This is the body-side half of a serving robot's left arm cover, 200 a year. It hides a 20 mm steel tube that carries the tray, and meets the outer half in an upright plane through the tube. The halves are glued to each other and to two 6 mm ribs on the tube, 103 mm below the shoulder and 112 mm ahead of it. From the shoulder, where the tube enters from the body, the tube drops 159 mm and then runs forward with a 40 mm bend. The body's side is 31 mm inboard of the joint plane, and tube and cables must pass between body and arm unseen. The cover ends 190 mm ahead of the shoulder, where a hand's 39 mm wrist enters it. A cable with plugs 7.3 mm across leaves inboard, 150 mm ahead of the shoulder and 177 mm below it. The cover takes knocks of about 65 N and wet wiping.

A cover with a soft, human shape and no tray load can be a thin skin. At 200 a year I vacuum-form it from ABS to a 3 mm wall, trim it on a router and paint it; an injection mould would cost far more than so few pieces repay.

The joint lies in the tube's plane, so the half bulges to one side only and lifts off its mould. It stands out 23 to 28 mm along forearm and upper arm, well clear of the tube. At the shoulder the shape swells further and is cut flat at 30 mm. The cut opens a way for tube and cables. It lies 1 mm from the body's widest part, and about 4 mm from its rounded side at the front and rear edges; so narrow a gap hides it.

The wrist end is left open for the hand. The cable's 10 mm hole passes its plug, and lies 18 mm below the tube's axis, so the tube doesn't block it.

The part in CadQuery (millimetres):

```python
"""Left inner arm. The shoulder, where the tube's level and upright axes cross, is at x = 0, y = 0, z = 1135: z counts from the floor.
Forward is -x, and the body lies toward +y."""

import math
from itertools import accumulate
import cadquery as cq

WALL = 3
SEAM = 0.09
ARM_FLAT = 30
ARM_FULL = 2.3
WRIST_Y, WRIST_Z = -190, 971
ARM = [(WRIST_Y - 14, WRIST_Z, -90, 23, 23, 23), (-160, 969, -90, 25, 25, 24), (-110, 964, -90, 30, 29, 27), (-65, 961, -88, 34, 31, 28), (-34, 963, -68, 37, 32, 28),
       (-12, 974, -45, 39, 32, 28), (-2, 996, -22, 37, 32, 28), (0, 1025, -2, 36, 33, 28), (0, 1055, 0, 38, 34, 28), (0, 1085, 0, 41, 34, 34), (0, 1115, 0, 43, 34, 50),
       (0, 1138, 0, 39, 30, 58), (0, 1155, 0, 28, 22, 50), (0, 1165, 0, 15, 12, 30), (0, 1169, 0, 3, 3, 6)]
TRAY_LEAD_Y = -150
TRAY_LEAD_Z = 958
LEAD_HOLE = 10


def spline(rows):
    """The natural cubic spline through rows of numbers, as a function of 0 to 1."""
    steps = [math.dist(a[:3], b[:3]) for a, b in zip(rows, rows[1:])]
    knots, last = [0, *accumulate(steps)], len(rows) - 1
    columns = []
    for values in zip(*rows):
        gain, bend = [0] * (last + 1), [0] * (last + 1)
        for k in range(1, last):
            pivot = 2 * (steps[k - 1] + steps[k]) - steps[k - 1] * gain[k - 1]
            kink = (values[k + 1] - values[k]) / steps[k] - (values[k] - values[k - 1]) / steps[k - 1]
            gain[k], bend[k] = steps[k] / pivot, (6 * kink - steps[k - 1] * bend[k - 1]) / pivot
        for k in range(last - 1, 0, -1):
            bend[k] -= gain[k] * bend[k + 1]
        columns.append((values, bend))

    def row(t):
        k = min(max(sum(s <= t * knots[-1] for s in knots) - 1, 0), last - 1)
        b = (t * knots[-1] - knots[k]) / steps[k]
        a = 1 - b
        return [a * v[k] + b * v[k + 1] + ((a**3 - a) * m[k] + (b**3 - b) * m[k + 1]) * steps[k] ** 2 / 6 for v, m in columns]

    return row


def surface(rows):
    """A skin through rows (z, half width, half depth, fullness, x, slant): its point at t along it and at an angle round it (0 is +x, 90 is -y), inset along the normal."""
    row = spline([(z, wide, x, deep, full, slant) for z, wide, deep, full, x, slant in rows])

    def spot(t, angle):
        z, wide, x, deep, full, slant = row(t)
        c, s = math.cos(math.radians(angle)), math.sin(math.radians(angle))
        r = (abs(c) ** full + abs(s) ** full) ** (-1 / full)
        across = wide * r * c
        return cq.Vector(x + across * math.cos(math.radians(slant)), -deep * r * s, z + across * math.sin(math.radians(slant)))

    def point(t, angle, inset=0):
        out = (spot(t + 1e-4, angle) - spot(t - 1e-4, angle)).cross(spot(t, angle + 0.01) - spot(t, angle - 0.01)).normalized()
        return spot(t, angle) - out * inset

    return point


def flattened(points):
    """The points of an end section, brought into one plane."""
    middle = points[len(points) // 2]
    normal = (points[0] - middle).cross(points[-1] - middle).normalized()
    return [p - normal * (p - middle).dot(normal) for p in points]


def lofted(skin, inset, sections=40):
    """The half of a skin on the -y side as a solid, reaching a little past its seam."""
    outlines = []
    for k in range(sections):
        points = [skin(k / (sections - 1), angle, inset) for angle in range(-12, 193, 6)]
        points = flattened(points) if k in (0, sections - 1) else points
        outlines.append(cq.Wire.assembleEdges([cq.Edge.makeSpline(points, parameters=list(range(len(points)))), cq.Edge.makeLine(points[-1], points[0])]))
    return cq.Workplane(obj=cq.Solid.makeLoft(outlines))


def block(x0, x1, y0, y1, z0, z1):
    return cq.Workplane("XY").box(x1 - x0, y1 - y0, z1 - z0, centered=False).translate((x0, y0, z0))


inner_arm_skin = surface([(z, deep, bulge, ARM_FULL, y, slant) for y, z, slant, deep, _, bulge in ARM])


def arm_half(skin, depth):
    return lofted(skin, 0).intersect(block(WRIST_Y, 100, -depth, -SEAM, 900, 1200)).cut(lofted(skin, WALL))


# the tray's lead
tray_lead = cq.Workplane("XZ", origin=(TRAY_LEAD_Y, 20, TRAY_LEAD_Z)).circle(LEAD_HOLE / 2).extrude(15, both=True)

result = arm_half(inner_arm_skin, ARM_FLAT).mirror("XZ").cut(tray_lead)
```
